This is the upright side run of the seal between a dry cabinet's door and its front face. It meets a top and a bottom run of the same section at right angles, and the four form one closed ring.

- It sits in a dovetail groove in the door's 6 mm pane: 3.5 mm wide at the mouth, 7 mm at the bottom, 3 mm deep. The groove's corners are 264 mm apart. All distances below are from its centreline.
- The flat seat on the cabinet starts 5 mm outwards. With the door shut it lies 6.5 mm from the pane; during a purge the door may bow until the gap is 7.6 mm.
- On the pane, washers start 17 mm inwards and flush screw heads 9.6 mm outwards. The door's edge flange stands 16 mm outwards.
- It seals at 0.3 kPa, should lift at about 1 kPa, and pushes little on the door.
- It can be replaced by hand.
- 0 to 40 °C, wiped with diluted isopropanol.
- 800 a year.

The gap varies from 6.5 to 7.6 mm, so the seal needs a long, soft stroke. A hollow 9 mm bulb is squeezed 2.5 mm with the door shut and still has 1.4 mm left when the door bows. Its wall is only 0.6 mm, because a stiff bulb would itself bow the door.

I extrude it in TPE, which melts again, so the 45° mitres can be fused into a ring without glue.

Without a vent, that ring traps the bulb's air, and the seal pushes too hard on the door. The 2.5 mm squeeze takes about a tenth of the bulb's volume, which raises the pressure of trapped air by up to about 11 kPa; on a contact some 4 mm wide that adds up to 12 N along this run alone. So this run has a 2 mm vent hole at mid-length, through the bulb's outward wall at half its height. There it opens to the room and does not breach the seal. I ask the designer of the top and bottom runs for the same hole in each, because a weld bead in a mitre could shut their bulbs off from this one.

A 1.5 mm foot carries the bulb's centre 9.5 mm outwards. That puts the whole bulb past the opening's edge, and the foot ends just before the screw heads. Inwards the foot runs 16 mm, 1 mm short of the washers.

The dart is 4.4 mm across its barbs and must pass a 3.5 mm mouth. A 2.4 mm bore lets it fold on the way in. The barbs' upper flanks follow the groove's 60° sides, and a firm pull brings the gasket out again.

CAD program (CadQuery, mm):

```python
"""Short gasket."""

import math
import cadquery as cq

GROOVE_W = 7
GROOVE_DEPTH = 3
GROOVE_ANGLE = 60
GROOVE_MOUTH = GROOVE_W - 2 * GROOVE_DEPTH / math.tan(math.radians(GROOVE_ANGLE))
GASKET_H = 264
BARB, DART_L, DART_TIP, DART_BORE = 0.45, 2.8, 2.2, 2.4
FOOT_W, FOOT_T, BULB_D, BULB_WALL, BULB_OUT = 16, 1.5, 9, 0.6, 9.5  # a thin bulb, so that it does not bow the door
BULB_VENT = 2  # lets the bulb's air out to the room as the door shuts


def gasket_bar(length):
    """A hollow bulb on a flat foot, whose hollow dart snaps into the pane. The shut door squeezes the bulb by 2.5."""
    barb = (GROOVE_MOUTH / 2 + BARB, -BARB * math.tan(math.radians(GROOVE_ANGLE)))
    dart = [(DART_TIP / 2, -DART_L), barb, (GROOVE_MOUTH / 2, 0)]
    r = BULB_D / 2
    neck = BULB_OUT - math.sqrt(r**2 - (r - FOOT_T) ** 2)  # where the top of the foot meets the bulb
    return (
        cq.Workplane("YZ", origin=(-length / 2, 0, 0))
        .polyline([(-FOOT_W, 0), *[(-x, y) for x, y in dart[::-1]], *dart, (BULB_OUT, 0)])
        .threePointArc((BULB_OUT + r, r), (neck, FOOT_T))
        .lineTo(-FOOT_W, FOOT_T)
        .close()
        .moveTo(0, barb[1])
        .circle(DART_BORE / 2)
        .moveTo(BULB_OUT, r)
        .circle(r - BULB_WALL)
        .extrude(length)
        .edges("|X")
        .edges(cq.selectors.NearestToPointSelector((0, neck, FOOT_T)))
        .fillet(0.3)
    )


length = GASKET_H

# both ends are mitred at 45 degrees
reach = 20
mitre = (
    cq.Workplane("XY")
    .polyline([
        (-length / 2 + reach, -reach),
        (length / 2 - reach, -reach),
        (length / 2 + reach, reach),
        (-length / 2 - reach, reach),
    ])
    .close()
    .extrude(reach, both=True)
)

# from the bulb's hollow out through its outward wall only
vent = cq.Workplane("ZX", origin=(0, BULB_OUT, BULB_D / 2)).circle(BULB_VENT / 2).extrude(BULB_D)

result = gasket_bar(2 * length).intersect(mitre).cut(vent)
```
